A conveyor drum motor has a two-stage planetary gear inside its drum. This part carries the first stage's three planets and turns the second stage's sun. Lengths run from the sun's end face, positive towards the planets.

- Sun: steel, 18 teeth, module 1.25, 25° pressure angle, Ø25 over the tips, teeth 0.2 mm thinner than standard. It must turn with the part without play.
- Planets: they run on three steel pins, Ø5 × 14 mm, at 14.4 mm radius and 120° apart. The pins end at +15 mm. The planets' Ø8.5 hubs start at +7.5 mm and are 8 mm long.
- Torque: 1.74 N·m continuous and 3.9 N·m in a jam, either way, at 467 rpm.
- Room: a Ø52 housing. Its floor lies between −0.75 and −5.75 mm, with a Ø30.5 eye round the sun.
- Mineral oil, expected to reach 80 °C, for 20,000 hours.
- 10,000 a year.

Torque comes in at three pins and leaves through the sun, so the part is a Ø42 disc, 4 mm thick, with bosses on one face and a toothed socket on the other. Each side draws straight out of a two-part mould, and the socket's teeth need no cutting. Glass-filled PA6 holds the pins stiffer than plain PA6.

A jam puts 3.9 / 0.0144 / 3 = 90 N on each pin, 4 mm beyond its hole. The bosses make the holes 6.5 mm deep. Peak pressure there is 90 / (5 × 6.5) + 6 × 90 × 7.25 / (5 × 6.5²), about 21 MPa. The holes are Ø4.96, to grip the pins. The bosses end at the planets' hubs and keep the teeth 3.5 mm off the disc.

The socket takes the sun's last 3 mm, about 0.02 mm tight on each flank. The jam's 347 N at the pitch circle spreads over 18 flanks, under 3 MPa. Its Ø29 wall turns inside the floor's eye.

CAD program (FreeCAD, mm):

```python
"""Planet carrier. z = 0 is the floor of the socket that grips the second sun's teeth."""

from math import acos, cos, pi, radians, sin, tan

import FreeCAD as App
import Part
from FreeCAD import Vector

SUN_1 = (0.8, 12, 0.2, 0)
PLANET_1 = (0.8, 24, -0.2, 0.2)
SUN_2 = (1.25, 18, 0, 0.16)
PRESSURE_ANGLE = 25
ORBIT_1 = SUN_1[0] * (SUN_1[1] + PLANET_1[1]) / 2
PIN_D = 5
PIN_1_FIT = 0.04
CARRIER_D = 42
CARRIER_T = 4
CARRIER_BOSS = 7.5
PIN_1_Z = 1
SOCKET = 3
THIRDS = (0, 120, 240)  # planets


def section(*points):
    """Half section to revolve about z, from (radius, z) corners."""
    corners = [Vector(r, 0, z) for r, z in points]
    return Part.Face(Part.makePolygon(corners + corners[:1]))


def teeth(wheel):
    """Involute outline with a tooth on +x."""
    module, count, shift, thin = wheel
    alpha, pitch = radians(PRESSURE_ANGLE), module * (count / 2 + shift)
    base = module * count / 2 * cos(alpha)
    low, high = pitch - module, pitch + module
    root = low - module / 4

    def polar(r, k, angle=0):
        angle += 2 * pi * k / count
        return Vector(r * cos(angle), r * sin(angle), 0)

    def flank(r, side, k):
        roll = acos(base / max(r, base))
        half = (pi / 2 + 2 * shift * tan(alpha) - thin) / count + tan(alpha) - alpha - tan(roll) + roll
        return polar(r, k, side * half)

    def spline(side, k):
        curve = Part.BSplineCurve()
        curve.interpolate([flank(low + (high - low) * i / 6, side, k) for i in range(7)])
        return curve.toShape()

    edges = []
    for k in range(count):
        edges += [
            spline(-1, k),
            Part.Arc(flank(high, -1, k), polar(high, k), flank(high, 1, k)).toShape(),
            spline(1, k),
            Part.Arc(flank(low, 1, k), polar(root, k + 0.5), flank(low, -1, k + 1)).toShape(),
        ]
    return Part.Face(Part.Wire(edges))


def round_about(radius, angles, z=0):
    return [App.Rotation(Vector(0, 0, 1), angle).multVec(Vector(radius, 0, z)) for angle in angles]


socket = SUN_2[0] * (SUN_2[1] / 2 + 1)
carrier = section((7, -SOCKET), (socket + 2, -SOCKET), (socket + 2.1, 0), (CARRIER_D / 2, 0), (CARRIER_D / 2 - 0.05, CARRIER_T),
                  (7.1, CARRIER_T), (7, 0)).revolve(Vector(0, 0, 0), Vector(0, 0, 1), 360)
carrier = carrier.cut(teeth((*SUN_2[:2], -0.02, SUN_2[3] + 0.02)).extrude(Vector(0, 0, -SOCKET)))
bosses = [Part.makeCone(PIN_D, PIN_D - 0.1, CARRIER_BOSS - CARRIER_T, p) for p in round_about(ORBIT_1, THIRDS, CARRIER_T)]
carrier = carrier.multiFuse(bosses).removeSplitter()
for p in round_about(ORBIT_1, THIRDS, PIN_1_Z):
    carrier = carrier.cut(Part.makeCylinder((PIN_D - PIN_1_FIT) / 2, CARRIER_BOSS, p))

result = carrier
Part.show(result)
```
